Each end of a robot's two levelling rods swings on a pin that stands out from a casting on one side only. Design that pin. Datum: the casting's face, positive toward the rod.
- Casting: 40 mm hole, 60 deep, open at the back, where a 50 mm washer and one M12 screw can pull.
- Rod eye: begins at 5; lip seal for a 50 mm track from 5 to 13.
- Two 32008 bearings, 40 mm bore: inner rings from 16 to 35 and 43 to 62, with a loose spacer between.
- A self-locking bearing nut of KM8 size (M40 x 1.5, 9 wide) closes the row at 62.
- Load: 9 kN across the pin, both ways, in the rod's midplane at 35.
- The pin must not work loose, yet must be replaceable.
- Outdoor dust and hosing. 800 a year.

The pin is a cantilever. The load acts 35 mm from the casting's face: 9 kN x 35 mm = 315 Nm, which gives 50 MPa in the 40 mm section. Heat-treated 42CrMo4 takes that in both directions with a wide margin.

The tail is 40.03 mm, a press fit, and 57 mm long. It ends 3 mm short of the casting's back, so the washer bears on the casting and the M12 screw pulls the collar hard against the front face.

That collar is 50 mm in diameter and 16 mm long. It seats the pin, is the shoulder for the first bearing and is the seal's track. Beyond it come a plain 40 mm seat and the M40 x 1.5 thread. The relief between them starts 3.5 mm inside the second bearing, so the nut reaches the ring before its thread runs out. The nut locks itself, so the thread needs no keyway for a tab washer.

Everything is round about one axis, so it is turned from bar.

CAD program (build123d, mm):

```python
"""Rod pin."""

import math
from functools import cache
from build123d import *

LEAD_IN = 1
PRESS = 0.03
DRILL_POINT = 140
METRIC = {3: (0.5, 2.5, 3.4, 5.5, 6.5), 4: (0.7, 3.3, 4.5, 7, 8), 5: (0.8, 4.2, 5.5, 8.5, 10), 6: (1, 5, 6.6, 10, 11),
          8: (1.25, 6.8, 9, 13, 15), 10: (1.5, 8.5, 11, 16, 18), 12: (1.75, 10.2, 13.5, 18, 20),
          16: (2, 14, 17.5, 24, 26), 20: (2.5, 17.5, 22, 30, 33)}
ROD_BEARING, ROD_SEAL, ROD_NUT = (40, 68, 19), (50, 72, 8), (40, 58, 9)  # 32008, KM8
RIB_W = 8
PIN_TAIL = 57
PIN_COLLAR = 16
PIN_SCREW = 12
ROD_RIB_AT = PIN_COLLAR + ROD_BEARING[2]
ROD_STACK = ROD_RIB_AT + RIB_W + ROD_BEARING[2]
CUT = Mode.SUBTRACT


def spun(points):
    """A body of revolution about Z through (diameter, z) points; a third number rounds that corner."""
    with BuildPart() as part:
        with BuildSketch(Plane.XZ) as section:
            Polygon(*[(p[0] / 2, p[1]) for p in points], align=None)
            for d, z, r in (p for p in points if len(p) > 2):
                fillet(section.vertices().sort_by_distance((d / 2, z, 0))[0], r)
        revolve(axis=Axis.Z)
    return part.part


def stepped(start, steps, lead=LEAD_IN, inside=False):
    """(diameter, z) points of a row of steps (diameter, to z), with a chamfer on each edge that stands out."""
    sign = -1 if inside else 1
    air = 1e4 if inside else 0
    around = [air, *(d for d, _ in steps), air]
    points, z0 = [], start
    for k, (d, z1) in enumerate(steps):
        low, high = (min(lead, sign * (d - other) / 4) if sign * (d - other) > 0.2 else 0 for other in (around[k], around[k + 2]))
        points += [(d - 2 * sign * low, z0), (d, z0 + low)] if low else [(d, z0)]
        points += [(d, z1 - high), (d - 2 * sign * high, z1)] if high else [(d, z1)]
        z0 = z1
    return points


def turned(start, outside, bores=(), lead=LEAD_IN):
    """The half section of a turned piece: steps outside and in the bore, both from z = start; a bore of 0 is solid."""
    end = outside[-1][1]
    inner = [(max(d, 0), z) if (d > 2 * lead) else (0, z) for d, z in stepped(start, bores, lead, inside=True)] if bores else [(0, start), (0, end)]
    points = [*stepped(start, outside, lead), *inner[::-1]]
    return Face(Wire.make_polygon([(d / 2, 0, z) for k, (d, z) in enumerate(points) if (d, z) != points[k - 1]]))


@cache
def tapped(size, depth, through=False):
    """A tapped hole going down from z = 0; a blind one is drilled three pitches deeper."""
    pitch, drill = METRIC[size][:2]
    floor = depth + 3 * pitch
    end = [(0, -depth)] if through else [(drill, -depth), (drill, -floor), (0, -floor - drill / 2 / math.tan(math.radians(DRILL_POINT / 2)))]
    return spun([(0, 2), (size, 2), (size, -depth), *end])


FLIP = Rot(180, 0, 0)


def cut_at(places, tool):
    """Takes a tool body out of the piece that is being built, at each place."""
    add([place * tool for place in places], mode=CUT)


ROD_PIN = turned(-PIN_TAIL, [(ROD_BEARING[0] + PRESS, 0), (ROD_SEAL[0], PIN_COLLAR), (ROD_BEARING[0], ROD_STACK - 3.5), (ROD_NUT[0] - 2.5, ROD_STACK + 0.5), (ROD_NUT[0], ROD_STACK + ROD_NUT[2] + 0.5)])
PIN_TAP = 24

with BuildPart() as part:
    revolve(ROD_PIN, axis=Axis.Z)
    cut_at([Pos(0, 0, -PIN_TAIL) * FLIP], tapped(PIN_SCREW, PIN_TAP))

result = part.part
```
